A camera cradle tilts between two cheeks. This part is the pivot on the driven side, and carries a slip clutch.

Datum: the cradle's end face, tilt axis; z outward.
- Cradle: bore 20, 6 deep; M3 threads on a radius of 15.5 at 30, 150 and 270 degrees. A 4 mm stop pin at radius 21, 82.5 degrees, is pressed into this part, and reaches 3 deep into a 4.1 hole in the cradle.
- A cover, 2.5 thick with a 50.5 bore, is centred on this part.
- Ball bearing 20 x 32 x 7 from z = 8. Touch only its inner ring, up to 23.8 across.
- Then, in order: collar 15 with an M3 set screw 9 from the bearing, worm wheel 8, washer 1.9 that must not turn, disc springs 1.7, nut M20 x 1, 6 high.
- Clamping 330 N; slip at 1.2 N m.
- Keep it light: it rides on a tall mast. 150 a year.

All diameters share one axis, so the part is turned, from 7075, which is light and holds a fine thread well. A 16 mm bore saves weight.

A pilot of 19.97, 5 long, centres it in the cradle. The flange, 50 across and 3 thick, lies metal on metal on the end face, takes three screws and the pin's 3.99 hole, and centres the cover by its rim. A collar of 22.5 forms the shoulder at z = 8 and touches only the inner ring. The bearing's seat is 20.01, a light press.

The stack ends at z = 47.6 and the shaft at 49.1. One flat, 0.5 deep, is for the set screw. Another, 1 deep, runs out at the end and keys the washer, so a slipping wheel can't undo the nut. In the thread's relief, 18.6 across, 330 N on 71 mm² give about 5 MPa.

The model, in CadQuery:

```python
"""Drive trunnion."""

import math
import cadquery as cq

THIN = 1.9
CLEAR = {3: 3.4, 4: 4.5, 5: 5.5, 6: 6.6, 8: 9}
LEAD_IN = 0.5
TIGHT = 0.01


def polar(r, *angles):
    return [(r * math.cos(math.radians(a)), r * math.sin(math.radians(a))) for a in angles]


TILT = (-45, 60)
WORM_WHEEL_T = 8
HOLLOW_D, HOLLOW_BORE, SHAFT_FLAT, FLAT_W, FLANGE_D = 20, 16, 0.5, 6.35, 50
TILT_BEARING = (HOLLOW_D, 32, 7)
COLLAR_L = 15
COLLAR_SCREW_Z = 10
WASHER_FLAT = 1
CLUTCH_SPRING_H = 1.7
CLUTCH_NUT = (32, 6)
CLUTCH_RELIEF = 2
CLUTCH_NUT_Z = WORM_WHEEL_T / 2 + THIN + CLUTCH_SPRING_H  # this and the next three count outward from the plane of the mesh
CLUTCH_FLAT_Z, CLUTCH_SEAT_Z, CLUTCH_END = WORM_WHEEL_T / 2 - 0.5, CLUTCH_NUT_Z - 0.4, CLUTCH_NUT_Z + CLUTCH_NUT[1] + 1.5
CHEEK_X = 58
TILT_WHEEL_X = CHEEK_X + TILT_BEARING[2] + COLLAR_L + WORM_WHEEL_T / 2
TILT_PIN_R = 21
TILT_PIN = (4, 20)
TILT_PIN_AT = polar(TILT_PIN_R, 90 - sum(TILT) / 2)
CRADLE_X = 50
TRUNNION_FLANGE = 3
TRUNNION_PILOT = 5
TRUNNION_HOLES = polar(15.5, 30, 150, 270)


def hollow_shaft(outside):
    """Closes a profile of (radius, z) with the bore and its chamfered mouths."""
    r, low, high = HOLLOW_BORE / 2, outside[0][1], outside[-1][1]
    profile = [(r, low + LEAD_IN), (r + LEAD_IN, low), *outside, (r + LEAD_IN, high), (r, high - LEAD_IN)]
    return cq.Workplane("XZ").polyline(profile).close().revolve(360, (0, 0), (0, 1))


def clutch_end(mesh):
    """A shaft's end beyond the plane of its mesh: a relief and a thread M20 x 1, as (radius, z)."""
    r, root, start = HOLLOW_D / 2, HOLLOW_D / 2 - 0.7, CLUTCH_SEAT_Z + CLUTCH_RELIEF
    return [(radius, mesh + z) for radius, z in ((root, CLUTCH_SEAT_Z), (root, start), (r, start), (r, CLUTCH_END - 0.7), (root, CLUTCH_END))]


def clutch_flat(depth, z, width):
    """The cutter for a flat on the shaft's +x side."""
    return cq.Workplane("XY").box(2 * depth, HOLLOW_D, width).translate((HOLLOW_D / 2, 0, z))


TRUNNION_MESH = TILT_WHEEL_X - CRADLE_X
TRUNNION_SEAT = HOLLOW_D / 2 + 0.005


def trunnion(end):
    """Its origin is on the inner face of its flange, which lies on the cradle; end is its profile beyond the bearing."""
    pilot, flange, collar, shoulder = HOLLOW_D / 2 - 0.015, FLANGE_D / 2, HOLLOW_D / 2 + 1.25, CHEEK_X - CRADLE_X
    outside = [(pilot - LEAD_IN, -TRUNNION_PILOT), (pilot, LEAD_IN - TRUNNION_PILOT), (pilot, 0), (flange, 0), (flange, TRUNNION_FLANGE), (collar, TRUNNION_FLANGE)]
    holes = cq.Workplane("XY").pushPoints(TRUNNION_HOLES).circle(CLEAR[3] / 2).extrude(TRUNNION_FLANGE)
    return hollow_shaft([*outside, (collar, shoulder), (TRUNNION_SEAT, shoulder), *end]).cut(holes)


r, seat_end = HOLLOW_D / 2, CHEEK_X + TILT_BEARING[2] - CRADLE_X
pin_hole = cq.Workplane("XY").pushPoints(TILT_PIN_AT).circle((TILT_PIN[0] - TIGHT) / 2).extrude(TRUNNION_FLANGE)

# One flat for the collar's set screw, and one for the washer, which runs out at the shaft's end.
result = (
    trunnion([(TRUNNION_SEAT, seat_end), (r, seat_end + 1), (r, TRUNNION_MESH + CLUTCH_SEAT_Z), *clutch_end(TRUNNION_MESH)])
    .cut(pin_hole)
    .cut(clutch_flat(SHAFT_FLAT, TRUNNION_MESH - COLLAR_SCREW_Z, FLAT_W))
    .cut(clutch_flat(WASHER_FLAT, TRUNNION_MESH + CLUTCH_FLAT_Z + FLAT_W, 2 * FLAT_W))
)
```
